A bar is wanted to keep two tall capacitors from tearing off their circuit board when the instrument is dropped about in a parcel.

Two posts with M3 threads rise from the board, 111 mm apart, and end level, 5 mm above the capacitors. Soft foam fills that space and will be stuck to the bar; it is 34 mm wide. In a 15 g knock the capacitors push up through it with 27 N. The bar may give 1 mm at most, or the foam loses its squeeze.

One capacitor is a can centred 25 mm from one post, on the line between the two. It has a vent in its top, over which a 15 mm circle must stay open. 1,000 a year, inside a closed housing.

A flat strip across the posts is the simplest bar. It is 2 mm aluminium 5052-H32, laser-cut and tumbled so that no edge cuts a wire. It stays bare, since it is never seen.

It is 34 mm wide like the foam and 123 mm long, 6 mm past the centre of each 3.4 mm screw hole. An 18 mm hole over the can leaves the vent open.

I check it with all 27 N in the middle. The moment is 27 x 111 / 4 = 750 N mm, which gives 33 MPa over the full width. At the vent only 16 mm of width is left, but 25 mm from the post the moment is 340 N mm, so the stress is 32 MPa. Both are far below yield. The middle rises 0.5 mm, half of what is allowed.

CAD program (OpenSCAD, mm):

```openscad
// Capacitor clamp.

$fn = 96;

SHEET = 2;
M3_CLEAR = 3.4;
CAN_Y = 1;
CLAMP_W = 34;
CLAMP_VENT = 18;
CORNER_R = 5;

// y of the clamp's posts
first = -85;
last = 26;

module rounded_rectangle(w, h, r) {
    offset(r = r)
        square([w - 2 * r, h - 2 * r], center = true);
}

module holes(d, places) {
    for (p = places)
        translate(p)
            circle(d = d);
}

linear_extrude(height = SHEET)
    difference() {
        translate([0, (first + last) / 2])
            rounded_rectangle(CLAMP_W, last - first + 12, CORNER_R);
        holes(M3_CLEAR, [[0, first], [0, last]]);
        holes(CLAMP_VENT, [[0, CAN_Y]]);  // leaves the can's vent free
    }
```
